Three spur gears on the side of a robot wrist need a closed, grease-tight cover. Take the housing's milled face as z = 0, z outward, and x along the row of gears.

The gears are centred at x = 0, 68 and 136, with radii of 35, 37 and 35 mm, and reach z = 19. End washers 27 mm across stand on their centres up to z = 24. The housing's face is bounded by a radius of 72 mm about x = 0 and 61 about x = 136, joined by tangents. Its openings there have radii of 55 and 44.5 mm.

Blind M8 holes run inside the housing just under the face, 21.6 mm either side of the centre line, from x = 179 forward. Any fixing must miss them. Old grease has to leave through this piece. It carries no load but moves with the wrist, in dust and splash, IP54. We build 300 a year.

At 300 a year a pattern is enough, so this is a sand casting in aluminium A356, light at the end of the arm. It is moulded open side up and milled only on its rim.

The rim follows the housing's outline and is 9 mm thick. It leaves at least 16 mm of flat joint outside the openings. The dome is 33 mm high with a 27 mm deep room, so 3 mm stay free over the end washers. Its walls are about 6 mm.

Ten M5 screws sit in shallow counterbores round the rim. The two front ones stand at ±40° about x = 136, which puts them 34 mm from the centre line and clear of the M8 holes at 21.6.

The grease outlet is an M10 thread between two washers, at x = 34 and 22 mm to one side. A boss inside gives it more thread and ends at z = 22, 3 mm over the gears.

The model, in FreeCAD:

```python
"""Gear cover."""

import math
import FreeCAD as App
import Part
from FreeCAD import Vector

CLEARANCE = {3: 3.4, 4: 4.5, 5: 5.5, 6: 6.6, 8: 9, 10: 11, 12: 13.5, 16: 17.5, 20: 22}


def polar(r, angle):
    return r * math.cos(math.radians(angle)), r * math.sin(math.radians(angle))


def drop(z, r0, r1, distance):
    """Two circles on the x axis and the tangents between them."""
    angle = math.degrees(math.acos((r0 - r1) / distance))
    (a, b), (c, d) = polar(r0, angle), polar(r1, angle)
    p0, p1 = Vector(a, b, z), Vector(a, -b, z)
    p2, p3 = Vector(distance + c, -d, z), Vector(distance + c, d, z)
    return Part.Wire([
        Part.Arc(p0, Vector(-r0, 0, z), p1).toShape(),
        Part.LineSegment(p1, p2).toShape(),
        Part.Arc(p2, Vector(distance + r1, 0, z), p3).toShape(),
        Part.LineSegment(p3, p0).toShape(),
    ])


def drafted(r0, r1, z0, z1, k, r=0):
    """A drop-shaped block that narrows by k toward z1, with a rounded top edge."""
    block = Part.makeLoft([drop(z0, r0, r1, CROSS_AT), drop(z1, r0 - k, r1 - k, CROSS_AT)], True, True)
    if r:
        block = block.makeFillet(r, [e for e in block.Edges if e.CenterOfMass.z > z1 - 0.01])
    return block


def spotted_hole(x, y, z, d, depth, spot_d, spot_height):
    """A hole down from z, and the counterbore whose floor is at z."""
    return [
        Part.makeCylinder(d / 2, depth, Vector(x, y, z - depth)),
        Part.makeCylinder(spot_d / 2, spot_height, Vector(x, y, z)),
    ]


WRIST_MODULE = 2
TRAIN_TEETH = (33, 35)  # the two outer gears, the middle one
IDLER_AT = WRIST_MODULE * sum(TRAIN_TEETH) / 2
CROSS_AT = 2 * IDLER_AT
GEAR_SIDE = (72, 61)  # radii of the gear side's outline
COVER_FRONT_ANGLE = 40  # of the two front screws, which miss the housing's M8 holes
COVER_POINTS = [polar(64, a) for a in (90, 150, 210, 270)] + [(IDLER_AT, 58), (IDLER_AT, -58)] + [(CROSS_AT + u, v) for u, v in (polar(53, a) for a in (90, COVER_FRONT_ANGLE, -COVER_FRONT_ANGLE, -90))]
COVER_STOCK = 2
GEAR_COVER_RIM, GEAR_COVER_HEIGHT, GEAR_COVER_ROOM = 7, 33, 27
OUTLET_AT = (IDLER_AT / 2, 22)  # old grease out

# outside
rim = drafted(*GEAR_SIDE, -COVER_STOCK, GEAR_COVER_RIM + COVER_STOCK, 0.5)
dome = drafted(57, 47, GEAR_COVER_RIM, GEAR_COVER_HEIGHT, 1.5, 6)
outside = rim.fuse(dome).removeSplitter()

# room for the gears, around the boss of the grease outlet
room = drafted(51, 41.5, -COVER_STOCK, GEAR_COVER_ROOM, 1.5, 3)
boss = Part.makeCone(11 - 6 * math.tan(math.radians(10)), 11, 6, Vector(*OUTLET_AT, GEAR_COVER_ROOM - 5))
room = room.cut(boss)

cover = outside.cut(room)

# milled joint face
cover = cover.cut(Part.makeBox(330, 190, COVER_STOCK + 1, Vector(62 - 330 / 2, -190 / 2, -COVER_STOCK - 1)))

# screw holes and the M10 grease outlet
holes = []
for x, y in COVER_POINTS:
    holes += spotted_hole(x, y, GEAR_COVER_RIM, CLEARANCE[5], GEAR_COVER_RIM + 1, 10, 3)
holes += spotted_hole(*OUTLET_AT, GEAR_COVER_HEIGHT - COVER_STOCK, 10, 12, 20, 3)

result = cover.cut(holes).removeSplitter()
Part.show(result)
```
